Each side of a toy's gearbox needs a lid that also carries the outer ends of its shafts, 200,000 a year. From the axle centre and the gearbox's middle plane, the lid lands on the frame at y 15, on a 1.4 mm rim that spans x ±24.4 and z -12.7 to 34.5, with corner radii of 13 mm below and 6.5 mm above, and over four 5.2 mm ears at x ±26.8, z 1 and 21, each with a 1.75 mm hole. It supports a 3 mm axle at the origin and two 2 mm pins that end at y 29.2, at x -12.5, z 12.6 and 1.1; the upper pin's gear ends at y 22.9, the lower one's at y 26.85, and so does a 4.8 mm collar on the axle. A pinion, pressed on a shaft at x -11.5, z 23.8, ends at y 23.5 and must not creep off. A second motor at x 11.5, z 23.8 points away, and its 10 mm rear boss stands on a face at y 11.5. A child may pull the wheel with 70 N across its axle at y 52.5. The chassis leaves room to y 31, with a 7 mm slot for the axle, and the wheel's hub starts at y 34.

The axle's outer bearing sets the load. With the inner support at the middle plane and the bearing's middle at y 30.25, 70 N at 52.5 mm puts 70 × 52.5 / 30.25 = 121 N on it. I run the bearing from y 27 to 33.5 in a tube through the chassis slot, so the mean pressure is 121 / (3 × 6.5) = 6.2 MPa, which greased ABS can take for a short pull.

The rest is a 1.5 mm ABS lid with 1.4 mm side walls, parted on its rim. Blind seats trap both pins, and the upper one's boss also stops its gear. A post ends 0.6 mm from the pinion, so it can't walk off. A tube with a 10.2 mm bore reaches in over the other motor's rear boss and ends 0.1 mm from the can, which keeps that motor in its seat.

Two ears on one diagonal take screws, and pegs on the other two locate the lid. The same moulding serves both sides, turned half round.

CAD program (CadQuery, mm):

```python
"""Gearbox cover. Drawn as the left one; turned half round, it is the right one. The brief's y runs outward, which is toward -Y here."""

import math
import cadquery as cq

DRAFT = 1
THIN = 1.5
COVE, ROOT = 0.8, 0.5  # radii of the inside corners between walls, and at the roots of bosses
SMALL = dict(d=2.2, length=6.5, head=4.2, high=1.83, pilot=1.75, hole=2.5, boss=4.6, well=4.8)
PIN_SEAT = 2.05
PEG_HIGH = 2.5
MODULE = 0.5
PINION, BIG, LITTLE, OUTPUT = 9, 36, 10, 40
SHAFT_OUT = 10
STAGE_ANGLES = (175, 90, 85)  # axle to second gear, to first gear, to motor
MOTOR_LONG = 25
MOTOR_FACE = 13.5
BOX_HALF, BOX_LOW, BOX_TOP, FRAME_Y, COVER_Y = 24.4, -12.7, 34.5, 15, 29
GEAR_Y = 15.7
GEAR_PITCH = 3.6
END_PLAY = 0.15
GEAR_PIN, GEAR_PIN_Y = 20, 9.2
AXLE_FREE = 3.15
BOX_EARS, EAR_D = [(x, z) for x in (-26.8, 26.8) for z in (1, 21)], 5.2
TUB_HALF = 33.2


def step(point, length, angle):
    return point[0] + length * math.cos(math.radians(angle)), point[1] + length * math.sin(math.radians(angle))


def centres(a, b):
    return MODULE * (a + b) / 2


SECOND = step((0, 0), centres(LITTLE, OUTPUT), STAGE_ANGLES[0])
FIRST = step(SECOND, centres(LITTLE, BIG), STAGE_ANGLES[1])
MOTOR = step(FIRST, centres(PINION, BIG), STAGE_ANGLES[2])


def left(y):
    """The upright plane y to the left of the middle: it is sketched in x and z, and faces left."""
    return cq.Workplane("XZ", origin=(0, -y, 0))


def posts(y, spots, d, height, taper=DRAFT):
    """Round posts or cores, d across on the plane. They narrow away from it by the taper; a straight one of negative height runs backward."""
    places = left(y).pushPoints(spots)
    if not taper:
        return places.circle(d / 2).extrude(height)
    end = d / 2 - height * math.tan(math.radians(taper))
    return places.eachpoint(cq.Solid.makeCone(d / 2, end, height), True)


def holes(y, spots, d, depth, lead=0.3):
    """Cores of straight holes with a lead-in."""
    core = posts(y, spots, d, depth, 0)
    if lead:
        core = core.union(posts(y, spots, d + 2 * lead, 1.2 * lead, 45))
    return core


def box_outline(less=0):
    x, low, top = BOX_HALF - less, BOX_LOW + less, BOX_TOP - less
    return (
        cq.Sketch()
        .polygon([(-x, low), (x, low), (x, top), (-x, top), (-x, low)])
        .vertices("<Y")
        .fillet(13 - less)
        .reset()
        .vertices(">Y")
        .fillet(6.5 - less)
        .reset()
    )


def box_block(end, less, end_less):
    """The drafted box from the frame out to end, with its outer face's edges still sharp."""
    far = box_outline(end_less).moved(cq.Location(cq.Vector(0, 0, end - FRAME_Y)))
    return left(FRAME_Y).placeSketch(box_outline(less), far).loft(ruled=True)


inner, tail = COVER_Y - THIN, (-MOTOR[0], MOTOR[1])
hollow = box_block(inner, 1.4, 1.65).faces("<Y").edges().fillet(COVE)
cover = box_block(COVER_Y, 0, 0.25).faces("<Y").edges().fillet(COVE + THIN).cut(hollow)

# Two ears take screws, two carry pegs
cover = (
    cover.union(posts(FRAME_Y, BOX_EARS, EAR_D, THIN, 0))
    .union(left(FRAME_Y).pushPoints([(x * 0.935, z) for x, z in BOX_EARS]).rect(2.4, 4).extrude(THIN))
    .cut(holes(FRAME_Y, BOX_EARS[::3], SMALL["hole"], THIN, 0))
    .union(posts(FRAME_Y, BOX_EARS[1:3], SMALL["pilot"] - 0.1, -PEG_HIGH, 0))
)

# Seats for the gear pins, and the axle's bearing
first_end = GEAR_Y + 2 * GEAR_PITCH + END_PLAY
cover = (
    cover.union(posts(first_end, [FIRST], 4.4, inner - first_end, -DRAFT))
    .union(posts(inner - 0.5, [SECOND], 4.4, 0.5, 0))
    .union(posts(COVER_Y, [FIRST, SECOND], 5, 1.7, 15))
    .cut(holes(first_end, [FIRST], PIN_SEAT, GEAR_PIN_Y + GEAR_PIN + 0.4 - first_end))
    .cut(holes(inner - 0.5, [SECOND], PIN_SEAT, GEAR_PIN_Y + GEAR_PIN + 0.9 - inner))
    .union(posts(inner - 0.5, [(0, 0)], 6.2, 0.5, 0))
    .union(posts(COVER_Y, [(0, 0)], 6.6, TUB_HALF + 0.3 - COVER_Y))
    .cut(holes(inner - 0.5, [(0, 0)], AXLE_FREE, 8))
)

# A post keeps the pinion from walking off its shaft
post_end = MOTOR_FACE + SHAFT_OUT + 0.6
cover = cover.union(posts(post_end, [MOTOR], 2.6, inner - post_end, -DRAFT))

# A tube holds the other motor by its rear boss
back = MOTOR_LONG - MOTOR_FACE + 0.1
tube_root = cq.Vector(tail[0], -inner, tail[1])
cover = (
    cover.union(posts(back, [tail], 12.6, inner - back, -0.5))
    .cut(posts(back, [tail], 10.2, inner - back, 0.5))
    .edges("%CIRCLE")
    .filter(lambda e: (e.arcCenter() - tube_root).Length < 0.01)
    .fillet(ROOT)
)

result = cover
```
